Behind a bench's exhaust grille, a plate slides 20 mm to the right by hand to throttle the flow. In mm from the grille's middle and the foot of its slots, thirteen slots, 15 wide and 181 high, stand at 0, ±41.5, ±83, ±124.5, ±231.5, ±273 and ±314.5; a rail's groove, 5.4 deep and open toward the grille, runs from -340 to +360 with its floor at -8, its lip's top at -2.5 and corner radii of 2.5, and an M10 clamping stud crosses the grille at height 194, in its middle when the plate is open, and screws into a tapped block welded to the plate's back. The plate enters from the front in its open position, through an opening 788 wide from -23 to +224, past two 32 wide tabs at ±185 that hang down to 144; suction pulls it off the grille, the air carries dilute chemicals, and 20 are made yearly.

A plate with the grille's own slot pattern opens and shuts all thirteen slots with one short stroke. It is routed from 10 mm polypropylene, which stands the fumes, and measures 680 x 222 mm.

The bars between slots are 41.5 - 15 = 26.5 mm wide. After 20 mm of travel they cover the grille's slots with 5 mm to spare on one side and 6.5 mm on the other. The leftmost slot keeps a 2 mm slit, which is acceptable in a throttle. The plate's slots are 159 mm high, so when open they pass 13 x 2,337 = 30,400 mm².

Along the lower edge a rebate leaves a tongue 5 mm thick and 6 mm high. It runs in the rail's groove with 0.4 mm of play, and the lip holds it against the suction. Chamfers of 3 mm clear the groove's rounded corners, so the groove's ends stop the plate squarely.

An 11 mm hole takes the clamping stud. Two 36 mm notches in the top edge let the plate pass the tabs.

The model, in CadQuery:

```python
"""Damper. Slides behind the grille; its bars shut the slots.

Heights in the constants are the cabinet's: the foot of the grille's slots lies at 1126.
The solid's origin is the plate's middle, 103 above that foot, on the face away from the grille; y points up and z toward the grille.
"""

import cadquery as cq

WALL = 10  # polypropylene sheet
THIN = 5  # thickness of the tongue
CORNER = 4  # inside corner that the router leaves
SHELF_Z = 1375
GUSSET_X = 185
NOTCH_W, NOTCH_Z = 36, 1268
SLOT_W, SLOT_Z, SLOT_PITCH, SLOT_GROUP_X = 15, (1126, 1307), 41.5, 273
SLOT_X = [k * SLOT_PITCH for k in range(-3, 4)] + [s * SLOT_GROUP_X + k * SLOT_PITCH for s in (-1, 1) for k in (-1, 0, 1)]
KNOB_Z = 1320
KNOB_STUD = (10, 40)
DAMPER = (-340, 340, 1118, 1340)
DAMPER_SLOT_Z = 1148
DAMPER_TONGUE = 6
CLEAR = {3: 3.4, 4: 4.5, 5: 5.5, 6: 6.6, 8: 9, 10: 11}  # clearance holes


def middle(span):
    return (span[0] + span[1]) / 2, (span[2] + span[3]) / 2


def extent(span):
    return span[1] - span[0], span[3] - span[2]


def own(span):
    """The workplane on which a panel, drawn in the cabinet's coordinates, lies about its own middle."""
    u, v = middle(span)
    return cq.Workplane("XY", origin=(-u, -v, 0))


def area(span):
    return own(DAMPER).pushPoints([middle(span)]).rect(*extent(span))


def exhaust_slots(z0, z1):
    return own(DAMPER).pushPoints([(x, (z0 + z1) / 2) for x in SLOT_X]).slot2D(z1 - z0, SLOT_W, 90)


damper = area(DAMPER).extrude(WALL).edges("|Z and <Y").chamfer(3)
damper = damper.cut(exhaust_slots(DAMPER_SLOT_Z, SLOT_Z[1]).extrude(WALL))
for x in (-GUSSET_X, GUSSET_X):
    notch = area((x - NOTCH_W / 2, x + NOTCH_W / 2, NOTCH_Z, SHELF_Z)).extrude(WALL)
    damper = damper.cut(notch.edges("|Z").fillet(CORNER))
damper = damper.cut(own(DAMPER).pushPoints([(0, KNOB_Z)]).circle(CLEAR[KNOB_STUD[0]] / 2).extrude(WALL))

# rebate that leaves a tongue for the rail
damper = damper.cut(area((*DAMPER[:3], DAMPER[2] + DAMPER_TONGUE)).extrude(WALL - THIN))

result = damper
```
